An underwater vehicle is hauled by its tether, whose strain grip ends in a shackle with a 6 mm pin. The pin needs a closed eye beside the steel elbow through which the leads enter. This part closes that eye. Datum: the elbow's upright axis, where it meets the hull's crown.

- The elbow is 20 mm tube. It rises from the crown and bends aft at 24 mm radius, about a centre 24 mm aft and 1 mm below the datum.
- The hull is 250 mm in diameter. A doubler inside it reaches 54 mm forward of the datum; stay over it.
- The elbow and the hull are stainless steel 316, and welding is possible on both.
- Pull: 785 N upward, anywhere in the eye.
- Fresh and sea water, painted after welding.
- 120 a year.

The eye needs one more side, strong in bending and smooth for a shackle. A straight piece of 6 mm rod does it, in the same 316 as its neighbours.

It starts on the crown 32 mm forward of the elbow's axis, over the doubler, and rises aft at 36° until it lies along the back of the bend. The triangle between rod, elbow and hull passes a round of about 8.5 mm, which leaves 2.5 mm for weld fillets and play beside the 6 mm pin.

Across the rod the pull is 785 × cos 36° = 635 N. Built in over 40 mm, with the pin a third of the way along, that gives 3.8 N m on 21 mm³, or about 180 MPa, with up to 16 more from the pull along the rod; 316 yields at 205. A 5 mm rod would pass 300.

The toe is mitred to lie flat on the hull. The head is coped to the elbow's back, so it has a long seam there instead of a point. The rod is about 50 mm long over all.

The model, in build123d:

```python
"""Elbow brace. Along z: its toe is mitred to lie on the hull, its head is coped to the elbow's back.

The origin is the middle of the toe, on the crown 32 mm forward of the elbow's axis; z runs up the rod, aft at 36 degrees.
BRACE places it on the hull, with x forward from the hull's middle and z up from the hull's axis.
"""

import math
from build123d import *

HULL_D = 250
HULL_R = HULL_D / 2
ELBOW_D = 20
ELBOW_X = -92
ELBOW_BEND = 24
TETHER_Z = HULL_R + ELBOW_BEND - 1
BRACE_D, BRACE_SLOPE, BRACE_TOE_X, BRACE_LENGTH = 6, 36, -60, 46


def sin(degrees):
    return math.sin(math.radians(degrees))


def cos(degrees):
    return math.cos(math.radians(degrees))


def frame(origin, z, x):
    return Plane(origin, x_dir=x, z_dir=z).location


BRACE = Pos(BRACE_TOE_X, 0, HULL_R) * Rot(0, BRACE_SLOPE - 90, 0)
BRACE_SADDLE, BRACE_SADDLE_D = (BRACE.inverse() * Pos(ELBOW_X - ELBOW_BEND, 0, TETHER_Z - ELBOW_BEND)).position, 2 * ELBOW_BEND + ELBOW_D

mitre = 90 - BRACE_SLOPE
with BuildPart() as brace:
    Cylinder(BRACE_D / 2, 2 * BRACE_LENGTH)
    split(bisect_by=Plane((0, 0, 0), z_dir=(sin(mitre), 0, cos(mitre))))
    with Locations(frame(BRACE_SADDLE, (0, 1, 0), (0, 0, 1))):
        Cylinder(BRACE_SADDLE_D / 2, 2 * BRACE_D, mode=Mode.SUBTRACT)

result = brace.part
```
